- One hand lifts an incubator's clear lid by this part, often with a flask in the other hand.
- The lid is 6 mm acrylic and upright at this place. Datum: the midpoint between its two 5 mm holes, which lie level, 96 mm apart. M4 screws come through them from inside, on 0.8 mm washers.
- The datum is 37.5 mm above the lid's lower edge and about 0.55 m from the hinge.
- Opening takes 19 N; design for the limit of 30 N, pulled outwards and up.
- The control console stands up to 44 mm in front of the lid's face, so a part within that depth takes no more of the bench.
- Laboratory air, gloved and wet hands, mild soap.
- We build 400 incubators a year, with one each.

Fingers have to hook behind a bar, and the bar has to stand on two screws 96 mm apart.

- **Shape:** a flat bow, 114 mm wide and 25 mm high, so it stays well behind the console's front. The opening is 18 mm deep and at least 76 mm wide, room for three gloved fingers.
- **Legs:** they are 17 mm wide at the lid, round the threads. The M4 holes run 13 mm up the legs; a 16 mm screw enters 9 mm, so it never bottoms and always clamps the lid.
- **Strength:** the bar is 7 mm deep and 10 mm thick. With 30 N at its middle, 30 × 76 / 4 = 570 N mm over 82 mm³ gives 7 MPa, which is little for this aluminium.
- **Making:** the whole outline lies in one plane, so it is laser-cut from 10 mm plate of 5052-H32 without a mould. Then it is tapped, tumbled to take off the sharp edges, and powder-coated black.
- **Corners:** those of the bar are rounded by 2 mm, for the fingers.

The model, in FreeCAD:

```python
"""Pull. Its legs stand on the lid's outer face at y = 0, y points away from the lid and z up; the datum is at z = 5, midway up the plate's thickness."""

import FreeCAD as App
import Part
from FreeCAD import Vector

Y = Vector(0, 1, 0)
Z = Vector(0, 0, 1)


def both(v):
    return -v, v


PULL_T = 10
PULL_PITCH = 96
PULL_OUTLINE = [(57, 0), (54, 25), (-54, 25), (-57, 0), (-40, 0), (-38, 18), (38, 18), (40, 0)]


outline = Part.makePolygon([Vector(x, y, 0) for x, y in PULL_OUTLINE + PULL_OUTLINE[:1]])
pull = Part.Face(outline).extrude(Z * PULL_T)

# upright edges at the outer and inner corners of the grip
corners = [
    e for e in pull.Edges
    if abs(e.CenterOfMass.z - PULL_T / 2) < 0.01 and 10 < e.CenterOfMass.y < 30
]
pull = pull.makeFillet(2, corners)

holes = [Part.makeCylinder(4 / 2, 13, Vector(x, 0, PULL_T / 2), Y) for x in both(PULL_PITCH / 2)]
pull = pull.cut(holes)

result = pull
Part.show(result)
```
